In a hand crimping tool this piece backs up the cable lug while a punch presses into it with up to 67.3 kN. It must offer four seats, turned into place by hand, for barrels of 8.5-12.5, 14.5-16.5, 19-21 and 23.5 mm. It turns on an 8 mm axle, between a floor and a screw head 13.2 mm apart, inside a 67 mm round pocket whose wall is straight for 7 mm at mid-height and whose floor corner has a 3 mm radius. The axle must not carry the crimp. Each punch has two pads that stop on this piece 26.5 mm from the axle; they reach 17.7 mm either side of the ram's line and start at 9.3, 9.3, 9.8 and 13.8 mm. The tips are then 19.5, 20, 20.5 and 20 mm from the axle. A 3 mm ball on a 6.5 mm long spring clicks into four dimples in the floor, 90° cones 2.2 mm wide, 7.5 mm from the axle and at 45° to the ram's line. 4,000 a year.

Four seats at 90° make a square with its corners left round. The square is 53 mm across, which puts every flat at the pads' 26.5 mm, and the corners lie on a 66.7 mm circle.

The pocket then has 0.15 mm of radial play and the 8.8 mm axle hole has 0.4 mm, so the two far corners take the crimp before the axle does. Each corner sees 67.3/2/cos 45° = 47.6 kN on an arc of 8.8 mm by 7 mm, about 770 MPa. I use 42CrMo4, drop forged with stock all round, milled and hardened to 50 HRC.

The nests are round-bottomed vees with root radii of 5, 9, 10.5 and 12.5 mm. The largest still leaves 5.9 mm of steel to the axle hole. At the surface it is 13.3 mm to each side, so the pads that start at 13.8 mm land on steel. A 3 mm chamfer on the back clears the pocket's corner. Ball and spring sit in a blind hole 3.2 mm wide and 8.5 mm deep.

The model, in FreeCAD:

```python
"""Die wheel."""

import FreeCAD as App
import Part
from FreeCAD import Vector
from math import cos, radians, sin, sqrt, tan

POCKET_FLOOR = -6.6
BALL_D, DETENT_R, DETENT_ANGLE, DIMPLE_D, DETENT_HOLE = 3, 7.5, 45, 2.2, 3.2  # wheel detent
WHEEL_D, WHEEL_FLATS, WHEEL_T, WHEEL_HOLE, WHEEL_EDGE = 66.7, 53, 13, 8.8, 0.5  # the hole is wide, so that the rim bears the crimp
WHEEL_HEEL = 3  # the back's chamfer clears the pocket's fillet
NESTS = [(0, 14.5, 5, 25), (180, 14, 9, 5), (270, 11.5, 10.5, 15), (90, 10.3, 12.5, 10)]  # 16-35, 50-70, 95-120, 150 mm2
RELIEFS = [((0, 11.5, 9, 5), 4), ((180, 12.8, 10, 5), 1.5)]  # (outline on the face, depth): the small nests flare at 45 degrees
LABELS = [((12.5, 11), (17.5, 13.7), (23, 15)), ((-12.5, -11), (-17.3, -13.5), (-22.5, -14.5)),
          ((12, -11.5), (15.2, -17), (17, -23)), ((-15.7, 18), (-17, 20.7), (-17.7, 23.5))]
LABEL_W, LABEL_DEPTH = 3.175, 0.5
WHEEL_SPRING = (0.5, 3, 6, 8.6, 6.5)

ORIGIN, Z_AXIS = Vector(0, 0, 0), Vector(0, 0, 1)


def sunk(ball, hole):
    """From the rim of a hole to the centre of a ball that sits on it."""
    return sqrt(ball ** 2 - hole ** 2) / 2


WHEEL_CUP = sunk(BALL_D, WHEEL_SPRING[1] - 2 * WHEEL_SPRING[0])
DETENT_AT = (DETENT_R * cos(radians(DETENT_ANGLE)), DETENT_R * sin(radians(DETENT_ANGLE)))
WHEEL_BALL_Z = POCKET_FLOOR - DIMPLE_D / 2 + BALL_D / sqrt(2)
DETENT_TOP = WHEEL_BALL_Z + WHEEL_CUP + WHEEL_SPRING[4]


def nest(z, bottom, radius, flank):
    """A round-bottomed vee that opens past the wheel's rim."""
    angle = radians(flank)
    apex = bottom + radius - radius / sin(angle)
    far = WHEEL_D / 2 + 8
    half = (far - apex) * tan(angle)
    x, y = bottom + radius - radius * sin(angle), radius * cos(angle)
    a, b = Vector(far, -half, z), Vector(x, -y, z)
    c, d = Vector(x, y, z), Vector(far, half, z)
    return Part.Wire([
        Part.LineSegment(a, b).toShape(),
        Part.Arc(b, Vector(bottom, 0, z), c).toShape(),
        Part.LineSegment(c, d).toShape(),
        Part.LineSegment(d, a).toShape(),
    ])


def arc_slot(start, middle, end, width):
    """A round-ended slot along the arc through three points."""
    r = width / 2
    path = Part.Arc(start, middle, end).toShape()
    centre = path.Curve.Center

    def beside(point, distance):
        return point + (point - centre).normalize() * distance

    before = start - path.tangentAt(path.FirstParameter) * r
    beyond = end + path.tangentAt(path.LastParameter) * r
    return Part.Wire([
        Part.Arc(beside(start, r), beside(middle, r), beside(end, r)).toShape(),
        Part.Arc(beside(end, r), beyond, beside(end, -r)).toShape(),
        Part.Arc(beside(end, -r), beside(middle, -r), beside(start, -r)).toShape(),
        Part.Arc(beside(start, -r), before, beside(start, r)).toShape(),
    ])


wheel = Part.makeCylinder(WHEEL_D / 2, WHEEL_T, Vector(0, 0, -WHEEL_T / 2))
wheel = wheel.makeChamfer(WHEEL_EDGE, [e for e in wheel.Edges if e.BoundBox.ZMin > 0])
wheel = wheel.makeChamfer(WHEEL_HEEL, [e for e in wheel.Edges if e.BoundBox.ZMax < 0])
wheel = wheel.common(Part.makeBox(
    WHEEL_FLATS, WHEEL_FLATS, WHEEL_T, Vector(-WHEEL_FLATS / 2, -WHEEL_FLATS / 2, -WHEEL_T / 2)
))

for direction, *sizes in NESTS:
    vee = Part.Face(nest(-WHEEL_T, *sizes)).extrude(Vector(0, 0, 2 * WHEEL_T))
    wheel = wheel.cut(vee.rotated(ORIGIN, Z_AXIS, direction))

for (direction, bottom, radius, flank), depth in RELIEFS:
    face = nest(WHEEL_T / 2, bottom, radius, flank)
    root = nest(WHEEL_T / 2 - depth, bottom + depth, radius - depth, flank)
    flare = Part.makeLoft([face, root], True, True)
    for relief in (flare, flare.mirror(ORIGIN, Z_AXIS)):
        wheel = wheel.cut(relief.rotated(ORIGIN, Z_AXIS, direction))

for points in LABELS:
    start, middle, end = [Vector(x, y, WHEEL_T / 2 - LABEL_DEPTH) for x, y in points]
    label = Part.Face(arc_slot(start, middle, end, LABEL_W)).extrude(Vector(0, 0, 2 * LABEL_DEPTH))
    wheel = wheel.cut(label)

bore = Part.makeCylinder(WHEEL_HOLE / 2, 2 * WHEEL_T, Vector(0, 0, -WHEEL_T))
detent = Part.makeCylinder(DETENT_HOLE / 2, WHEEL_T, Vector(*DETENT_AT, DETENT_TOP - WHEEL_T))

result = wheel.cut(bore).cut(detent)
Part.show(result)
```
